The lower front of an outdoor carrier needs its outer wall. Heights are from the ground, x and y from the carrier's centre.

- It continues side panels at x = ±1700 that end at y = 2389. The wall above it starts at 765 mm. The skirt line is 335 mm.
- A bought contact edge, bowed on 9400 mm with its back at y = 2995 in the middle, is held by M6 screws at 365 mm, 2.5° and 7° to each side. Its lead enters at the middle. Leads for the corner bumpers enter at each side, y = 2560, also at 365 mm.
- Scanners stand at x = ±1480, y = 2700, on shelves at 535 mm. They look out level at 696 mm, forward and sideways.
- Two vent plates, 910 x 156 mm, sit 4.5° to each side at 548 mm.
- M8 screws fix it to the frame at y = 2418, height 422 mm.

Rain, grit and light knocks; 12 a year.

One sheet of 4 mm S235 is cut flat by laser with all its openings, then rolled: 9400 mm across the front, to match the contact edge, and 100 mm at the corners. That needs no tool, and there is no seam in the corners.

The scanners shape the upper edge. Across the front it stops at 690 mm, just under their view. From about x = 1316 outward, and ahead of y = 2510, it drops to the shelves at 535 mm, so that each scanner looks forward and sideways over it. Behind that the sides rise to 759 mm, which leaves a 6 mm seam to the wall above. The same 6 mm separates it from the side panels.

The vent openings are 8 mm larger than their plates all round. Leads pass 14 mm holes, and the screws have plain clearance holes.

CAD program (FreeCAD, mm):

```python
"""Nose skin, in the carrier's place. The front is at -y: the brief's y values are negative here."""

import FreeCAD as App
import Part
from FreeCAD import Vector
from math import cos, radians, sin

LENGTH, HALF_W, DECK_Z, SKIRT_Z = 6052, 1700, 1223, 335
SKIN = 4
SEAM = 6
CORNER_R, BOW_R, BOW = 100, 9400, 8
NOSE_TIP = 2995
KINK_Y = 2392
FASCIA_Z = 765
NOSE_Z = 690
NOSE_HALF = 1310
RECESS_Z = 535
RECESS_Y = 2510
VENT_ANGLE = 4.5
VENT_Z = 548
VENT_W = 910
VENT_H = 156
INSERT_GAP = 8
CORNER_LEAD_Y, LEAD_HOLE = 2560, 14
EDGE_SCREW_Z = 365
EDGE_SCREW_ANGLES = (-7, -2.5, 2.5, 7)
LOW_SCREW_Z = 422
END_LOW_SCREW = (2418, LOW_SCREW_Z)
CLEAR = {3: 3.4, 4: 4.5, 5: 5.5, 6: 6.6, 8: 9, 10: 11, 12: 13.5, 16: 17.5, 20: 22, 24: 26}


def polar(r, angle):
    return r * cos(radians(angle)), r * sin(radians(angle))


def round_bow(tip, angle):
    """A turn about the centre of the bowed front."""
    return App.Placement(Vector(0, 0, 0), App.Rotation(Vector(0, 0, 1), angle), Vector(0, BOW_R - tip, 0))


def bow_y(tip, bow, inset, x):
    """y on the flat between bow and corner."""
    return BOW_R - tip - (BOW_R - inset - x * sin(radians(bow))) / cos(radians(bow))


def plan(tip, bow, inset, back):
    """Plan of one end, inset from its skin and cut off at y = -back: side, corner, flat, bow."""
    x, r = HALF_W - CORNER_R, CORNER_R - inset
    y = bow_y(tip, bow, CORNER_R, x)
    down, out = polar(r, bow)
    deep, wide = polar(BOW_R - inset, bow)
    mid_x, mid_y = polar(r, (90 - bow) / 2)

    def points(s):
        return [
            Vector(s * (x + r), -back, SKIRT_Z),
            Vector(s * (x + r), y, SKIRT_Z),
            Vector(s * (x + mid_x), y - mid_y, SKIRT_Z),
            Vector(s * (x + out), y - down, SKIRT_Z),
            Vector(s * wide, BOW_R - tip - deep, SKIRT_Z),
        ]

    a, b = points(1), points(-1)
    edges = [
        Part.LineSegment(b[0], a[0]),
        Part.LineSegment(a[0], a[1]),
        Part.Arc(a[1], a[2], a[3]),
        Part.LineSegment(a[3], a[4]),
        Part.Arc(a[4], Vector(0, inset - tip, SKIRT_Z), b[4]),
        Part.LineSegment(b[4], b[3]),
        Part.Arc(b[3], b[2], b[1]),
        Part.LineSegment(b[1], b[0]),
    ]
    return Part.Face(Part.Wire([edge.toShape() for edge in edges]))


def end_skin(tip, bow, low, high, back):
    """A wall rolled round one end, from seam to seam."""
    up = Vector(0, 0, high - low)
    return plan(tip, bow, 0, back).extrude(up).cut(plan(tip, bow, SKIN, back - 1).extrude(up))


def side_hole(y, z, d):
    """A hole across both sides."""
    return Part.makeCylinder(d / 2, 2 * HALF_W + 2, Vector(-HALF_W - 1, -y, z), Vector(1, 0, 0))


def front_hole(angle, d):
    """A hole square to the bowed front at that angle."""
    hole = Part.makeCylinder(d / 2, SKIN + 1.5, Vector(0, -NOSE_TIP - 0.5, EDGE_SCREW_Z), Vector(0, 1, 0))
    return hole.transformed(round_bow(NOSE_TIP, angle).toMatrix())


def vent(angle, grow):
    w, h, depth = VENT_W + 2 * grow, VENT_H + 2 * grow, 80
    block = Part.makeBox(w, depth, h, Vector(-w / 2, -NOSE_TIP - depth / 2, VENT_Z - h / 2))
    corners = [e for e in block.Edges if abs(e.Length - depth) < 1e-6]
    block = block.makeFillet(20 + grow, corners)
    return block.transformed(round_bow(NOSE_TIP, angle).toMatrix())


piece = end_skin(NOSE_TIP, BOW, SKIRT_Z, FASCIA_Z - SEAM, KINK_Y + SEAM / 2)
piece = piece.cut(side_hole(*END_LOW_SCREW, CLEAR[8]))
piece = piece.cut(side_hole(CORNER_LEAD_Y, EDGE_SCREW_Z, LEAD_HOLE))

piece = piece.cut(Part.makeBox(LENGTH, LENGTH, DECK_Z, Vector(-LENGTH / 2, -RECESS_Y - LENGTH, NOSE_Z)))

step = [round_bow(NOSE_TIP, BOW).multVec(Vector(8, -NOSE_TIP - depth, 0)) for depth in (50, -50)]
recess = [(p.x, p.y) for p in step] + [(NOSE_HALF, -RECESS_Y), (HALF_W + 1, -RECESS_Y), (HALF_W + 1, -NOSE_TIP)]
for side in (1, -1):
    corners = [Vector(side * x, y, RECESS_Z) for x, y in recess]
    face = Part.Face(Part.makePolygon(corners + corners[:1]))
    piece = piece.cut(face.extrude(Vector(0, 0, DECK_Z)))
    piece = piece.cut(vent(side * VENT_ANGLE, INSERT_GAP))

for angle in EDGE_SCREW_ANGLES:
    piece = piece.cut(front_hole(angle, CLEAR[6]))
piece = piece.cut(front_hole(0, LEAD_HOLE))

result = piece.removeSplitter()
Part.show(result)
```
